- The turning half of a camera gimbal joint. Leads pass through its middle.
- Datum: output face; depths run back from it.
- Next link: a spigot 8.94 mm across and 1 high enters the face. The link must fit one way only and is held by M2 screws.
- Bearings, 8 mm bore: inner rings at depth 4 to 7.5 and 12 to 15.5, then an M8 x 0.5 nut to 18.
- Magnet ring: 28.6 mm bore, 30 outside, depth 1.7 to 10.7.
- Fixed windings reach up to depth 4.2.
- Fixed skirt: 31 mm bore, 33 outside, from depth 0.5. A notch in it, down to depth 1.8, ends 141 degrees one way and 111 the other from the rest position. The joint must turn 130 and 100 degrees, then stop.
- Three 1.5 mm leads in a 5.5 mm sleeve.
- Load: 1.45 N m bending, 0.06 N m torque. 900 a year.

Shaft and flange are one piece, turned from 6061-T6, so the magnet ring's seat runs true to the bearings' seats.

The 7.99 mm shaft is bored to 5.5 mm for the leads' sleeve. At the front bearing, 1.45 N m gives about 37 MPa. A 9.2 mm shoulder bears on the inner ring alone, and the nut's thread is cut on the shaft's end.

The flange steps from 28.55 mm, where the magnet ring is bonded, to 30 mm, which stops the ring. Its back stays 0.5 mm clear of the windings.

A 9 mm recess centres the link. Of the four M2 threads, one stands out of the square, so the link can't go on turned.

A lug, 4 mm wide, reaches to radius 16.3 and runs in the skirt's notch. It meets the ends after about 133 and 103 degrees, before the leads are twisted too far.

The part in build123d (millimetres):

```python
"""Joint rotor. z points out of the output face, which lies at z = 16.3: a depth in the brief is 16.3 - z."""

from build123d import *

JOINT_D = 33
BEARING_FLANGE_T = 0.8
SHAFT_D = 7.99
BEARING_FLOAT = 0.5
RECESS_Z = 1.6
TUBE_Z = 11
ROTOR_D, ROTOR_Z, ROTOR_FACE, ROTOR_SEAT_D, ROTOR_SEAT_Z, ROTOR_SHOULDER_D, ROTOR_BORE = 30, 12.6, 16.3, 28.55, 14.6, 9.2, 5.5
ROTOR_HOLES = [(6, 6), (6, -6), (-6, 6), (-8.5, -6)]  # one screw stands out of the square, so that the lug goes on its link one way only
SPIGOT_D = 9
SPIGOT_H = 1
LUG_R, LUG_W, LUG_Z, LUG_BLEND = 16.3, 4, 15, 0.8  # the rotor's lug runs in a notch of the fixed skirt, and meets its ends after about 133 degrees one way and 103 the other
NUT_H = 2.5
NUT_Z = RECESS_Z - BEARING_FLANGE_T - NUT_H
SHOULDER_Z = TUBE_Z + BEARING_FLOAT + BEARING_FLANGE_T
ABOUT_Z = Plane.XZ


def outline(corners, mirrored=False):
    """A face through corners (x, y) or (x, y, radius); mirrored: they are the half at +x."""
    corners = [(*c, 0)[:3] for c in corners]
    if mirrored:
        corners += [(-x, y, r) for x, y, r in reversed(corners)]
    if sum(a[0] * b[1] - b[0] * a[1] for a, b in zip(corners, corners[1:] + corners[:1])) < 0:
        corners.reverse()
    with BuildSketch() as sketch:
        Polygon(*[c[:2] for c in corners], align=None)
        for x, y, r in corners:
            if r:
                fillet(sketch.vertices().sort_by_distance((x, y, 0))[0], r)
    return sketch.sketch


def blended(sketch, radius):
    """The sketch with its inside corners rounded."""
    with BuildSketch() as result:
        add(sketch)
        offset(amount=radius)
        offset(amount=-radius)
    return result.sketch


ROTOR_PROFILE = [(SHAFT_D / 2 - 0.35, NUT_Z), (SHAFT_D / 2, NUT_Z + 0.35), (SHAFT_D / 2, SHOULDER_Z), (ROTOR_SHOULDER_D / 2, SHOULDER_Z), (ROTOR_SHOULDER_D / 2, ROTOR_Z),
                 (ROTOR_SEAT_D / 2 - 0.3, ROTOR_Z), (ROTOR_SEAT_D / 2, ROTOR_Z + 0.3), (ROTOR_SEAT_D / 2, ROTOR_SEAT_Z), (ROTOR_D / 2, ROTOR_SEAT_Z), (ROTOR_D / 2, ROTOR_FACE)]
ROTOR_RECESS = [(SPIGOT_D / 2 + 0.3, ROTOR_FACE), (SPIGOT_D / 2, ROTOR_FACE - 0.3), (SPIGOT_D / 2, ROTOR_FACE - SPIGOT_H - 0.3), (ROTOR_BORE / 2, ROTOR_FACE - SPIGOT_H - 0.3)]


def rotor_flange():
    with BuildSketch() as flange:
        Circle(ROTOR_D / 2)
        Rectangle(JOINT_D, LUG_W, align=(Align.MAX, Align.CENTER))
        add(blended(flange.sketch_local, LUG_BLEND), mode=Mode.REPLACE)
        Circle(LUG_R, mode=Mode.INTERSECT)
    return flange.sketch


with BuildPart() as rotor:
    with BuildSketch(ABOUT_Z):
        add(outline([(ROTOR_BORE / 2, NUT_Z), *ROTOR_PROFILE, *ROTOR_RECESS]))
    revolve(axis=Axis.Z)
    with BuildSketch(Plane.XY.offset(LUG_Z)):
        add(rotor_flange())
        Circle(ROTOR_SEAT_D / 2, mode=Mode.SUBTRACT)
    extrude(amount=ROTOR_FACE - LUG_Z)
    with Locations(*ROTOR_HOLES):
        Hole(1)  # M2

result = rotor.part
```
